To start a 29 kg battery module sliding out of its steel shelf, a person needs something to pull. The pull is about 85 N, taking friction as 0.3. Two shoulder pins, 6 mm in diameter, point inward from the module's sides, 15 mm in front of its face and 80 mm above its underside. They leave 5.8 mm of width, between side plates 103 mm apart and the pins' heads. When not in use the handle must hang down without touching the shelf; the module's floor projects 19.3 mm forward and can steady it. It swings up past a plug 44 mm wide in the middle. 48,000 a year, indoors.

A wire loop hangs flat, swings clear of the plug and needs no welding. I bend it from 5 mm S235 wire and zinc-plate it.

The legs are 97.6 mm apart between centres, which leaves 92.6 mm inside for a hand. The crossbar is 76.6 mm below the centres of the eyes, which would put its underside 0.9 mm above the shelf if the eyes sat centred on the pins. But the 6.8 mm eyes drop 0.4 mm onto the 6 mm pins, so the bar hangs 0.5 mm above the shelf. It still leans on the edge of the module's floor, which is 1 mm thick. Legs 0.5 mm longer would leave no gap, and the bar could touch the shelf. The corners have an 8 mm radius.

Each end closes into a 270 degree eye with a 6.8 mm bore. It turns freely on the 6 mm pin and has 0.8 mm of side play under the head.

The hardest case is one finger in the middle of the bar: 85 N x 97.6 mm / 4 is 2.1 Nm, or about 170 MPa in the wire, below the steel's yield of 235 MPa. A thinner 4 mm wire would see about 330 MPa and bend.

The model, in OpenSCAD:

```openscad
// Bail. About its pivots.

$fn = 96;

WIRE_D = 5;
BAIL_Z = 80;
BAIL_X = 48.8;
BAIL_R = 8;
BAIL_LOW = 3.4; // with the eyes centred on the pins; the bail hangs 0.4 lower
EYE_R = 5.9;
EYE_WRAP = 270;

EPS = 0.01;

low = BAIL_LOW - BAIL_Z;

module both() {
    for (side = [0, 1])
        mirror([side, 0, 0])
            children();
}

module wire(length) {
    cylinder(d = WIRE_D, h = length + 2 * EPS, center = true);
}

module bend(r, angle) {
    rotate_extrude(angle = angle)
        translate([r, 0])
            circle(d = WIRE_D);
}

module bail() {
    translate([0, -EYE_R, 0]) {
        both() {
            translate([-BAIL_X, 0, (low + BAIL_R) / 2])
                wire(-low - BAIL_R);
            translate([BAIL_R - BAIL_X, 0, low + BAIL_R])
                rotate([90, 0, 0])
                    rotate(180)
                        bend(BAIL_R, 90);
        }
        translate([0, 0, low])
            rotate([0, 90, 0])
                wire(2 * (BAIL_X - BAIL_R));
    }
}

module eyes() {
    both()
        translate([-BAIL_X, 0, 0])
            rotate([90, 0, -90])
                bend(EYE_R, EYE_WRAP);
}

union() {
    bail();
    eyes();
}
```
